A drone's right wing plugs onto a short stub on the fuselage, which is this part. Datum: the wing root's chord plane; x forward, z up, distances inboard from the root face.

- Root section: x 112 to -180, 12% thick, 3% camber. The fuselage's side lies 20 to 40 mm inboard; its surface is supplied.
- Two carbon sleeves pass through and are bonded: 22 mm at x -2, z 11.7, and 12 mm at x -75, z 10.2. The smaller must be free to shift 0.6 mm fore and aft before it is bonded.
- Socket frame: 29.8 x 16.8 mm, 16 mm deep, at x -52, z 9, its mouth 0.35 mm inboard. The plug pushes it inboard.
- Draw latch on top at x 22: two 2.2 mm screws 14 mm apart, 9 mm inboard.
- The wing's safety tongue, 12 x 5 mm and 13 mm long, enters at x -100, z 4. An M3 thumb screw pins it from below, 7 mm inboard.
- The wing has 1° of dihedral, and sleeves, socket and tongue lie level across the fuselage: inboard they rise by 1° from the chord plane.
- Lifting point on top near x -4: 64 N.
- 100 a year, painted.

One part has to match the wing's section on one side and the fuselage's curve on the other, and hold five fittings between them. I sinter it from PA12, which makes all of that in one piece without tools.

It is a hollow shell with a 1.8 mm web near the root face. Its walls are 1.1 mm there and thicken to about 4 mm on top at the fuselage, as only the outside flares. Toward the fuselage it flares by up to about 3 mm above, 1 mm below, 2 mm at the nose and 6 mm at the tail. On the back it is cut off square 39.5 mm inboard, because there it would run out in a feather edge.

The sleeves get bosses with bores of 22.2 and 12.2 mm. The smaller bore is a slot, so the bonding jig sets the pitch and not the print. The socket's frame stops on a 1.2 mm shoulder, which takes the push of the plug.

The tongue's pocket has 0.6 mm of play all round, so it never fights the sleeves. Its screw runs in a brass insert.

The lifting lug is 3 mm thick with a 4 mm eye and 4 mm of material above it: 64 / (2 × 4 × 3) = 2.7 MPa.

The part in CadQuery (millimetres):

```python
"""Root fairing right."""

import math
import cadquery as cq

DRAFT = 1.5  # at the parting of every formed half
BOND = 0.12
PLAY = 0.2  # across a slot, pocket or bore that takes a bonded part
PRINT_WALL = 1.1
PILOT = 1.8
CLEAR_M3 = 3.4
INSERT_HOLE = 4
BODY = [(-838, 25, 190, 240), (-720, 29, 180, 246), (-600, 37, 162, 251), (-480, 48, 138, 256), (-350, 63, 109, 261),
        (-220, 80, 85, 268), (-100, 91, 72, 273), (20, 95, 69, 274), (140, 94, 72, 269), (250, 90, 77, 257),
        (330, 82, 82, 241), (390, 68, 90, 221), (432, 51, 102, 200), (458, 30, 121, 179), (469, 12, 139, 163)]
NOSE_X = 471
BODY_FULLNESS = (2.3, 2.7)  # back, belly: 2 is an ellipse

# The wing at its root, in its own frame: y from the root outward, the chord in z = 0
ROOT = (112, -180)  # leading and trailing edge at y = 0
THICK, CAMBER = 0.12, 0.03  # NACA four-digit section
EDGE = 0.5  # half the thickness of the trailing edge, where the skins meet on their bond line
PLUG = (-52, 9, 26, 13)  # x, z, wide, high
LATCH_X = 22
WING_Z, INCIDENCE, DIHEDRAL, ROOT_Y, ROOT_GAP = 218, 2, 1, 112, 0.2
PITCH_PLAY = 0.6  # the seats of rear sleeves and tail pins are slotted so far fore and aft, so that they never fight the main tube for its place
MAIN_TUBE, REAR_TUBE = (-2, 11.7, 20, 16, 22, 0), (-75, 10.2, 10, 8, 12, PITCH_PLAY)  # x, z, joiner, its bore, sleeve, slot
RIB_WEB = 2
FAIRING = [(-ROOT_GAP, 0), (-18, 0.3), (-36, 1.6), (-62, 4.5)]  # y from the root, how far it has grown
FAIRING_LAND = -39.5  # it is cut square here, where it would run out on the back in a feather edge
LUG, LUG_Y, LUG_EYE = [(11, 20), (0, 39), (-8, 39), (-54, 19)], -5, (-4, 33, 4)
LUG_THICK = 3
PLUG_DEPTH = 11
PLUG_GAP = 0.35
SHOULDER = 1.2
SOCKET_DEPTH = 16
FLOAT = 0.8
FRAME_WALL = 1.1
LATCH_SCREWS = (7, -9)
LOCK_AT, LOCK_TONGUE, LOCK_PLAY, LOCK_SCREW = (-100, -7), (12, 13, 5), 0.6, 16  # a thumb screw under the fairing pins a tongue of the root rib: wide, long, thick
BOTH = (1, -1)


def pos(x, y, z):
    return cq.Location(cq.Vector(x, y, z))


def turn_x(angle):
    return cq.Location(cq.Vector(0, 0, 0), cq.Vector(1, 0, 0), angle)


def turn_y(angle):
    return cq.Location(cq.Vector(0, 0, 0), cq.Vector(0, 1, 0), angle)


def at(place):
    return cq.Workplane(cq.Plane(place))


OUTWARD, FLIP = turn_x(-90), turn_x(180)  # turn z into y, and into -z
CENTRE = pos(0, 0, WING_Z) * turn_y(-INCIDENCE)  # the wing's centre section
PLACE = CENTRE * pos(0, ROOT_Y, 0) * turn_x(DIHEDRAL)


def smooth(table, at):
    """The row of a table at any first value, on curves that pass through its rows and never overshoot them."""
    rates = [[(v - u) / (b[0] - a[0]) for u, v in zip(a[1:], b[1:])] for a, b in zip(table, table[1:])]
    slopes = [rates[0], *([2 * p * q / (p + q) if p * q > 0 else 0 for p, q in zip(a, b)] for a, b in zip(rates, rates[1:])), rates[-1]]
    k = min(max(sum(row[0] <= at for row in table) - 1, 0), len(table) - 2)
    h = table[k + 1][0] - table[k][0]
    t = (at - table[k][0]) / h
    return [(1 + 2 * t) * (1 - t) ** 2 * a + t * (1 - t) ** 2 * h * p + t * t * (3 - 2 * t) * b + t * t * (t - 1) * h * q
            for a, b, p, q in zip(table[k][1:], table[k + 1][1:], slopes[k], slopes[k + 1])]


def steps(start, end, count):
    return [start + (end - start) * k / (count - 1) for k in range(count)]


def spaced(points, count):
    """So many points at even steps along a finely divided line."""
    run = [0]
    for a, b in zip(points, points[1:]):
        run.append(run[-1] + math.dist(a, b))
    spots = [(min(sum(r <= s for r in run), len(run) - 1), s) for s in steps(0, run[-1], count)]
    return [tuple(u + (v - u) * (s - run[i - 1]) / (run[i] - run[i - 1]) for u, v in zip(points[i - 1], points[i])) for i, s in spots]


def arch(half, rise, fullness):
    """A quarter of a section, from the parting (half, 0) to the crown (0, rise), leaning in by the draft."""
    lean = math.tan(math.radians(DRAFT)) * rise
    circle = [(math.cos(t) ** (2 / fullness), math.sin(t) ** (2 / fullness)) for t in steps(0, math.pi / 2, 121)[:-1]] + [(0, 1)]
    return [((half - lean * up) * out, rise * up) for out, up in circle]


def curve(points, ways=None):
    points = [cq.Vector(*p) for p in points]
    step = (points[1] - points[0]).Length
    tangents = [cq.Vector(*w) * step for w in ways] if ways else None
    return cq.Edge.makeSpline(points, tangents=tangents, parameters=[float(k) for k in range(len(points))], scale=False)


def lines(*points):
    return [cq.Edge.makeLine(a, b) for a, b in zip(points, points[1:])]


def body_row(x, inset=0.0):
    """Half width, belly and back at x, so far under the outer face."""
    table = [(-math.sqrt(NOSE_X - r[0]), *r[1:]) for r in BODY]
    behind, here, ahead = (smooth(table, -math.sqrt(NOSE_X - x - d)) for d in (-0.5, 0, 0.5))
    return [v + sign * inset * math.hypot(1, b - a) for v, a, b, sign in zip(here, behind, ahead, (-1, 1, -1))]


def body_line(half, belly, back):
    """The left half of a section as fine (y, z) points, from the back down to the belly."""
    mid, high = (belly + back) / 2, (back - belly) / 2
    return [(y, mid + z) for z, y in arch(high, half, BODY_FULLNESS[0])] + [(y, mid - z) for z, y in arch(high, half, BODY_FULLNESS[1])[-2::-1]]


def hull(inset, x0, x1):
    """The left side of the fuselage as a solid, so far under its outer face, reaching 2 past the middle."""
    outline = [(x, 2 * body_row(x)[0]) for x in steps(x0, x1, 400)]
    lean, past, wires = math.tan(math.radians(DRAFT)), cq.Vector(0, -2 - inset, 0), []
    for x, _ in spaced(outline, round((x1 - x0) / 22)):
        points = spaced(body_line(*body_row(x, inset)), 21)
        left = curve([(x, y, z) for y, z in points], [(0, 1, -lean), (0, -1, -lean)])
        top, bottom = left.startPoint(), left.endPoint()
        wires.append(cq.Wire.assembleEdges([left, *lines(bottom, bottom + past, top + past, top)]))
    return cq.Solid.makeLoft(wires)


def naca(t):
    """Half thickness of the four-digit section of thickness 1, at the share t of its chord."""
    return 5 * (0.2969 * math.sqrt(t) - 0.126 * t - 0.3516 * t ** 2 + 0.2843 * t ** 3 - 0.1036 * t ** 4)


def shares(count, start=0.0, end=1.0):
    """Shares of the chord, close together at the leading edge."""
    return [root ** 2 for root in steps(math.sqrt(start), math.sqrt(end), count)]


def foil_z(t, chord, side):
    return chord * (CAMBER * (1 - ((t - 0.4) / (0.4 if t < 0.4 else 0.6)) ** 2) + side * THICK * naca(t)) + side * EDGE * t


def skin_z(x, side=1):
    """Height of the upper (1) or lower (-1) skin at the root."""
    lead, trail = ROOT
    return foil_z((lead - x) / (lead - trail), lead - trail, side)


def skin_slope(x):
    return math.degrees(math.atan((skin_z(x - 1) - skin_z(x + 1)) / 2))


def foil_points(lead, trail, side, inset=0.0, start=0.0, end=None):
    """(x, z) along the upper (1) or lower (-1) face, so far under it, between two shares of the chord."""
    chord, points = lead - trail, []
    for share in shares(21, start, end or 1 - inset / chord):
        if share == 0:
            points.append((lead - inset, 0))
            continue
        z = foil_z(share, chord, side)
        slope = math.atan((foil_z(share + 1e-6, chord, side) - z) / (1e-6 * chord))
        points.append((lead - share * chord - side * inset * math.sin(slope), z - side * inset * math.cos(slope)))
    return points


def foil_wire(y, lead, trail, inset=0.0, start=0.0, end=None):
    upper, lower = (curve([(x, y, z) for x, z in foil_points(lead, trail, side, inset, start, end)]) for side in BOTH)
    front = lines(lower.startPoint(), upper.startPoint()) if start else []
    return cq.Wire.assembleEdges([upper, *lines(upper.endPoint(), lower.endPoint()), lower, *front])


def latch_place():
    """On the upper skin at the root joint."""
    return pos(LATCH_X, 0, skin_z(LATCH_X)) * turn_y(skin_slope(LATCH_X))


def joiner_place(tube):
    """A joiner's axis at the wing root, in the wing's frame; z points outward."""
    return turn_x(-DIHEDRAL) * pos(tube[0], 0, tube[1]) * OUTWARD


def frame_size():
    """Of the frame in which a socket floats."""
    return [side + 2 * (FLOAT + FRAME_WALL) for side in PLUG[2:]]


def lock_place():
    """Under the root fairing, on the seat of the lock's screw."""
    return turn_x(-DIHEDRAL) * pos(*LOCK_AT, round(skin_z(LOCK_AT[0], -1) - 0.5, 1))


def tongue_place():
    """Where the middle of the lock's tongue meets the root; z points inward along it."""
    return lock_place() * pos(0, -LOCK_AT[1], LOCK_SCREW / 2 + LOCK_PLAY) * OUTWARD * FLIP


def tube_seat(tube):
    """The seat of a tube or pin, slotted so far to both sides along x."""
    d, slot = tube[4] + PLAY, tube[5]
    plane = at(joiner_place(tube) * pos(0, 0, -75))
    section = plane.slot2D(d + 2 * slot, d) if slot else plane.circle(d / 2)
    return section.extrude(150)


def latch_seat(place):
    """What a panel's root has for its latch: a pad under the seat, and what is cut away over it and for its two screws."""
    pad = at(place * pos(0, LATCH_SCREWS[1], 0)).rect(2 * LATCH_SCREWS[0] + 6, 8).extrude(-7)
    room = at(place * pos(0, -8, 0)).rect(2 * LATCH_SCREWS[0] + 7, 17).extrude(5)
    for s in BOTH:
        room = room.union(at(place * pos(s * LATCH_SCREWS[0], LATCH_SCREWS[1], 0)).cylinder(16, PILOT / 2))
    return pad, room


def plug_pocket(place, size, way_out=4):
    """Takes a plug or a socket's frame, whose back stops on a shoulder at z = 0; the leads pass on through."""
    wide, high = size
    pocket = at(place).rect(wide + PLAY, high + PLAY).extrude(PLUG_DEPTH + 12)
    return pocket.union(at(place).rect(wide - 3, high - 2).extrude(-way_out))


def make_root_fairing_left():
    """Wing stub on the fuselage, in the wing's frame: it carries the sleeves, the socket, the latch, the lock and the lifting lug."""
    lead, trail = ROOT
    sections = [(y, smooth(FAIRING[::-1], y)[0]) for y in steps(FAIRING[0][0], FAIRING[-1][0], 6)]
    pad, room = latch_seat(latch_place())
    (wide, long, thick), socket_back = LOCK_TONGUE, SOCKET_DEPTH + PLUG_GAP
    plug_place = joiner_place(PLUG)

    outside = cq.Solid.makeLoft([foil_wire(y, lead + grown, trail - 4 * grown, -grown) for y, grown in sections])
    inside = cq.Solid.makeLoft([foil_wire(y, lead, trail, PRINT_WALL, 0.015, 0.94) for y in (FAIRING[-1][0] - 1, -RIB_WEB)])
    fairing = cq.Workplane(obj=outside).cut(inside).union(pad)
    for tube in (MAIN_TUBE, REAR_TUBE):
        fairing = fairing.union(at(joiner_place(tube) * pos(0, 0, -1)).circle(tube[4] / 2 + tube[5] + 1.8).extrude(-16))
    frame_wide, frame_high = frame_size()
    fairing = (
        fairing
        .union(at(plug_place * pos(0, 0, -1)).rect(frame_wide + 3, frame_high + 3).extrude(-(socket_back + SHOULDER - 1)))
        .union(at(tongue_place() * pos(0, 0, 1)).rect(wide + 5, thick + 10).extrude(long + 2))
        .union(at(lock_place()).circle(INSERT_HOLE + 0.5).extrude(INSERT_HOLE))
    )

    corners = [(x, max(z, skin_z(x) - 0.8)) for x, z in LUG] + [(-20, skin_z(-20) - 0.8)]
    lug = (
        cq.Sketch()
        .polygon([*corners, corners[0]])
        .vertices(">Y")
        .fillet(5)
        .reset()
        .push([LUG_EYE[:2]])
        .circle(LUG_EYE[2] / 2, mode="s")
        .reset()
    )
    fairing = fairing.union(cq.Workplane("XZ", origin=(0, LUG_Y + LUG_THICK / 2, 0)).placeSketch(lug).extrude(LUG_THICK))

    fairing = fairing.cut(room)
    for tube in (MAIN_TUBE, REAR_TUBE):
        fairing = fairing.cut(tube_seat(tube))
    return (
        fairing
        .cut(plug_pocket(plug_place * pos(0, 0, -socket_back), frame_size()))
        .cut(at(tongue_place()).box(wide + 2 * LOCK_PLAY, thick + 2 * LOCK_PLAY, 2 * (long + LOCK_PLAY)))
        .cut(at(lock_place()).cylinder(LOCK_SCREW, INSERT_HOLE / 2))
        .cut(at(lock_place()).circle(CLEAR_M3 / 2).extrude(LOCK_SCREW + 1))
        .cut(hull(-BOND, -230, 140).moved(PLACE.inverse))
        .cut(cq.Workplane("XZ", origin=(0, FAIRING_LAND, 0)).rect(500, 200).extrude(40))
    )


piece = make_root_fairing_left()

result = piece.mirror("XZ")
```
